Lower skin of a drone's right wing panel, bonded to a rigid foam core. x runs outboard from the skin's root end, y aft with the trailing edge at 0, in mm.

- Aerofoil: NACA four-digit, camber 3% at 40% of the chord; chord 365 and depth 49 at x 0; 212 and 25 at x 1570. The upper skin meets it at the leading and trailing edges.
- Aileron from x 792 to 1508, hinged at y -58; it needs 3 free at each end.
- Servo access: 90 x 55, centred at x 1106, y -112.
- Two boom brackets, 12 x 16, come through at x 326, y -278 and -85.
- Between them a rib 10 thick comes through from y -196 to -122, with cables along its outboard side.
- Air channels in the core must breathe at x 40, y -289 without taking in rain.
- Air load about 1 kPa. Weight matters greatly.
- 60 a year; the shape may change.

The skin closes the surface, resists handling and shares the wing's twist with the upper skin and the spar in the core. The foam keeps it from buckling. If the air load outboard of the boom, 340 N, acted 50 mm from the spar and the skins took all the twist, the shear would be 17,000 N mm / (2 x 10,000 mm² x 0.6 mm) = 1.4 MPa. Polycarbonate bears over 30 MPa, so the skin can be thin. Polycarbonate at 0.6 mm comes to about 0.3 kg; at 1 mm it would be about 0.5 kg.

Sheet formed over a plug suits 60 a year and a shape that may change. The skin ends on the chord line at the nose, so it has no undercut and lifts straight off.

The openings are routed afterwards with 2.5 mm corners. The aileron's runs from x 789 to 1511 and 63 mm forward from the trailing edge, 5 mm ahead of the hinge line. The boom brackets get 20 x 20 mm each. The rib's opening is 24 mm wide and set 5 mm outboard of the rib's middle, which makes room for the cables.

The breather is a 2 mm hole in a small dome that stands 2 mm proud. The dome alone wouldn't keep rain out. In hover and on the ground the hole is the lowest point around, so drops hang over it. Rain that cools the wing by 5 °C lowers the pressure in the channels by up to 1.7 kPa, and a drop across a 2 mm hole holds back only about 0.14 kPa. So a self-adhesive water-repellent vent membrane, 18 mm across and rated to hold back water at 10 kPa, is stuck inside the skin over the dome's 11.6 mm mouth. Air still passes it. It goes on before the core is bonded on, since nobody can reach it later, and the core's channel is 24 mm wide there, which keeps foam and glue off it. The hole is taped over while the wing is painted.

The part in build123d (millimetres):

```python
"""Right wing lower skin. It is drawn as the left one and mirrored, so outboard is -x in the result."""

import functools
import math
from build123d import *

class Sizes:
    """A named set of sizes."""

    def __init__(self, **sizes):
        self.__dict__.update(sizes)


SKIN = 0.6
WING_SERVO = Sizes(long=36, thick=15, high=32, shaft=8, lug=7, grams=42, torque=2.2)
WING = Sizes(name="wing", surface="aileron", end="winglet", place=Pos(160, 332, 486) * Rot(0, 0.8, 0),
             joint=-23, root=0, tip=1570, chord=(365, 212), depth=(49, 25), camber=0.03,
             tips=[(1593, 2, 1, 203, 22, 0.026, 14), (1616, 10, 9, 178, 16, 0.02, 34), (1632, 24, 24, 134, 10, 0.01, 50), (1641, 32, 41, 58, 4, 0, 58)],
             spar_line=((-18, -212, 10.5), (1560, -137, 6.4)), spars=[(-18, 1200, 22, 18), (1100, 1560, 17.9, 16)],
             hinge=(-58, 4.6), nose=8, flap=(792, 1508), eye=1150, throw=20, servo=WING_SERVO,
             ribs=(787, 1513), way=(44, 46))
LINK = Sizes(long=44, arm=19, thick=2.5, pin=2, bore=2.03, offset=14, rod=3, clevis=15, fork=6)  # servo arm, pushrod and horn: a parallelogram
HINGE = Sizes(rod=4, bore=4.05, eye=4.5, wide=4, play=0.4, cove=5, web=13, gap=3)  # reamed bores; the middle eye locates the surface, which grows into its end gaps
CORE = Sizes(edge=-16, sole=0.62, play=0.3, corner=5, lead=9)  # rigid foam under the skins
BREATHER = Sizes(x=40, y=-289, r=10, proud=2, hole=2)  # vents the channels through a hole in a small dome; a vent membrane, stuck inside over the dome's mouth, keeps rain out
SERVO_COVER = (-75, 15)
CUT_R = 2.5  # corners routed in the skins
BOOM = Sizes(nose=-500, point=808, draft=0, x=326, drop=39.5, seams=(-333, -30, 345, 668), rows=[
    (-500, 0, 9, 9, 9, 2.0, 2.0),
    (-484, 18, -3, 16, 8, 2.6, 2.2),
    (-450, 27, -13, 17, 6, 3.4, 2.4),
    (-405, 30, -17, 17, 4, 3.8, 2.6),
    (-335, 27, -20, 17, 2, 3.8, 2.8),
    (-200, 24, -20, 19, 0, 3.0, 2.8),
    (-100, 24, -20, 27, 2, 2.6, 2.8),
    (0, 24, -20, 49, 8, 2.6, 2.8),
    (160, 24, -20, 54, 10, 2.8, 2.8),
    (330, 24, -20, 35, 5, 2.6, 2.8),
    (480, 24, -20, 21, 1, 3.0, 2.8),
    (670, 27, -20, 17, 2, 3.8, 2.8),
    (740, 30, -18, 17, 4, 3.8, 2.6),
    (786, 22, -10, 17, 6, 3.2, 2.4),
    (808, 0, 8, 8, 8, 2.0, 2.0)])
BOOM_RIB = Sizes(thick=10, front=-292, rear=-76, bolts=((-278, -10.5), (-85, -4.5)), seat=12, thread=15, keel=(-196, -122, -13), outlet=(5, 24, 4))  # outlet: middle and width of the skin's opening round keel and leads, and its margin


def foil_point(chord, depth, camber, u, inset=0.0):
    """A point on a NACA four-digit section whose trailing edge is two skins thick: u runs from -1 below, round the nose, to 1 above."""
    def skin(u):
        f = u * u
        half = 5 * depth * (0.2969 * abs(u) - 0.126 * f - 0.3516 * f ** 2 + 0.2843 * f ** 3 - 0.1036 * f ** 4) + SKIN * f
        rise = camber * chord * (f * (0.8 - f) / 0.16 if f < 0.4 else (1 - f) * (f + 0.2) / 0.36)
        return Vector(0, chord * (f - 1), rise + math.copysign(half, u))
    along = (skin(u + 1e-6) - skin(u - 1e-6)).normalized()
    return skin(u) + Vector(0, along.Z, -along.Y) * inset


def foil_edge(foil, u0, u1, inset=0.0, count=12):
    at = lambda k: foil_point(*foil, u0 + (u1 - u0) * k / count, inset)
    ends = [(at(k + 0.001) - at(k - 0.001)) / 0.002 for k in (0, count)]
    return Edge.make_spline([at(k) for k in range(count + 1)], ends, parameters=list(range(count + 1)), scale=False)


def closed(*edges):
    """The edges in turn, each joined to the next by a straight line."""
    return Wire([e for a, b in zip(edges, edges[1:] + edges[:1]) for e in (a, Edge.make_line(a @ 1, b @ 0))])


def foil_wire(foil, inset=0.0, fore=None, aft=0.0):
    """The section on x = 0, between y = fore (or its nose) and y = aft."""
    last = math.sqrt(1 + aft / foil[0])
    if fore is None:
        return closed(foil_edge(foil, -last, last, inset, 24))
    first = math.sqrt(1 + fore / foil[0])
    return closed(foil_edge(foil, -last, -first, inset, 6), foil_edge(foil, first, last, inset, 6))


def panel_foil(panel, x):
    t = max(x, panel.joint) / panel.tip
    return (*(a + (b - a) * t for a, b in (panel.chord, panel.depth)), panel.camber)


def panel_height(panel, x, y, side, inset=0.0):
    foil = panel_foil(panel, x)
    return foil_point(*foil, side * math.sqrt(1 + y / foil[0]), inset).Z


def panel_body(panel, x0, x1, inset=0.0, fore=None, aft=0.0):
    return Solid.make_loft([Pos(X=x) * foil_wire(panel_foil(panel, x), inset, fore, aft) for x in (x0, x1)], ruled=True)


def servo_at(panel):
    """Where the servo's axis meets its arm."""
    return Vector(panel.eye - LINK.offset, panel.hinge[0] - LINK.long, panel.hinge[1])


def servo_hatch(panel):
    """Middle and size of the opening under the servo."""
    s, at = panel.servo, servo_at(panel)
    return (at.X + sum(SERVO_COVER) / 2, at.Y + s.shaft - s.long / 2), (SERVO_COVER[1] - SERVO_COVER[0], s.long + 2 * s.lug + 5)


def skin_openings(panel, side):
    """Middle and size of each opening routed in a skin: the control surface's cove, and below, the servo and the boom."""
    cove = panel.hinge[0] - HINGE.cove
    openings = [((sum(panel.flap) / 2, cove / 2 + 5), (panel.flap[1] - panel.flap[0] + 2 * HINGE.gap, 10 - cove))]
    if side < 0:
        openings.append(servo_hatch(panel))
    if side < 0 and panel is WING:
        openings += [((BOOM.x, y), (20, 20)) for y, _ in BOOM_RIB.bolts]
        (fore, aft, _), (x, wide, margin) = BOOM_RIB.keel, BOOM_RIB.outlet
        openings.append(((BOOM.x + x, (fore + aft) / 2), (wide, aft - fore + 2 * margin)))
    return openings


def breather_centre():
    b = BREATHER
    return Vector(b.x, b.y, panel_height(WING, b.x, b.y, -1) + b.r - b.proud)


@functools.cache
def skin(panel, side):
    """The upper (1) or lower (-1) skin of a left panel, parted on the chord."""
    def section(x):
        foil = panel_foil(panel, x)
        return Pos(X=x) * closed(foil_edge(foil, 0, side), foil_edge(foil, side, 0, SKIN))

    with BuildPart() as sheet:
        add(Solid.make_loft([section(panel.root), section(panel.tip)], ruled=True))
        with BuildSketch():
            for middle, size in skin_openings(panel, side):
                with Locations(middle):
                    RectangleRounded(*size, CUT_R)
        extrude(amount=50, both=True, mode=Mode.SUBTRACT)
        if panel is WING and side < 0:
            add(Pos(breather_centre()) * Solid.make_sphere(BREATHER.r) - panel_body(WING, 0, 2 * BREATHER.x, SKIN / 2, aft=CORE.edge))
            with Locations(breather_centre()):
                Sphere(BREATHER.r - SKIN, mode=Mode.SUBTRACT)
                Hole(BREATHER.hole / 2, 2 * BREATHER.r)
    return sheet.part


left = skin(WING, -1)

with BuildPart() as right:
    mirror(left, Plane.YZ)

result = right.part
```
